This part carries a steered, undriven front wheel of a 130 kg field robot and swings it about an upright kingpin. One design serves both sides.

Datum: the kingpin's axis, at the axle beam's mid-height; "out" is towards the wheel.
- Beam end: 30 mm wide, reaching 15 mm out past the axis. With its flanged bushes it is 43.8 mm high; bar stock varies by a few tenths.
- Kingpin: 12 mm shoulder screw with an 80 mm shoulder, which also passes an 8 mm steering arm on top.
- Steering arm: two M6 × 20 screws, 29 mm out, 10 mm to front and rear.
- Wheel bearing carrier: upright face 37 mm out; four M5 × 16 screws through its 8 mm flange, on a 70 mm circle at 45°.
- Swing: 33° either way.
- Load: 830 N upwards on bumps, 107.5 mm out.
- Mud and water. 40 a year.

The kingpin has to be held above and below the beam, so the part is a fork: two ears joined by a web that carries the wheel. The pin's 80 mm shoulder less the 8 mm arm makes it 72 mm high.

The slot is 44.3 mm high. That leaves 0.5 mm of end play over the bushes, so a beam slightly over size still goes in. Its floor lies 23 mm out. As the wheel swings, the beam's corner comes to 20.8 mm, so 2.2 mm remains. The web is then 14 mm thick, enough for blind M5 threads 9 mm deep.

The ears are 13.85 mm thick and 64 mm wide. 830 N at the pin, 23 mm from the web, bends one with about 9 MPa, and the wheel's leverage adds 2 MPa of pull, so 6061-T6 is ample.

It is milled from a block and anodised, with the kingpin's holes reamed in line. Being symmetrical, it fits either side.

The model, in CadQuery:

```python
"""Knuckle."""

import cadquery as cq

HUB_X = 232
GEARBOX_CIRCLE = 70
KINGPIN_X = 195
KINGPIN_D = 12
KNUCKLE_WIDTH, KNUCKLE_HEIGHT, KNUCKLE_GAP, KNUCKLE_EAR, KNUCKLE_WEB, KNUCKLE_SCREWS = 64, 72, 44.3, 16, 14, [(29, -10), (29, 10)]  # the gap leaves 0.5 of end play over the bushes, more than the beam's bar stock scatters
PITCH = {2: 0.4, 2.5: 0.45, 3: 0.5, 4: 0.7, 5: 0.8, 6: 1, 8: 1.25, 10: 1.5, 12: 1.75, 16: 2}


def tapped_bore(d, depth):
    """A blind tapped hole down from the origin. It has the thread's diameter as d and ends in the drill's point."""
    r, core = d / 2, round(d - PITCH[d], 1) / 2
    drill_depth = depth + 2.5 * PITCH[d]
    outline = [(0, 0), (r, 0), (r, -depth), (core, -depth), (core, -drill_depth), (0, -drill_depth - 0.6 * core)]
    return cq.Workplane("XZ").polyline(outline).close().revolve(360, (0, 0, 0), (0, 1, 0)).val()


face, top = HUB_X - KINGPIN_X, KNUCKLE_HEIGHT / 2

gap = (
    cq.Workplane("XY")
    .box(2 * top, 2 * KNUCKLE_WIDTH, KNUCKLE_GAP)
    .edges("|Y")
    .fillet(1.5)
    .translate((face - KNUCKLE_WEB - top, 0, 0))
)
kingpin = cq.Workplane("XY").circle(KINGPIN_D / 2).extrude(top, both=True)

screw = tapped_bore(6, 14)
screws = (
    cq.Workplane("XY", origin=(0, 0, top))
    .pushPoints(KNUCKLE_SCREWS)
    .eachpoint(lambda loc: screw.moved(loc), useLocalCoordinates=True)
)

gearbox_screw = tapped_bore(5, 9)
gearbox_screws = (
    cq.Workplane("YZ", origin=(face, 0, 0))
    .polarArray(GEARBOX_CIRCLE / 2, 45, 360, 4)
    .eachpoint(lambda loc: gearbox_screw.moved(loc), useLocalCoordinates=True)
)

knuckle = (
    cq.Workplane("XY")
    .box(KNUCKLE_EAR + face, KNUCKLE_WIDTH, KNUCKLE_HEIGHT)
    .translate(((face - KNUCKLE_EAR) / 2, 0, 0))
    .cut(gap)
    .cut(kingpin)
    .cut(screws)
    .cut(gearbox_screws)
)

result = knuckle
```
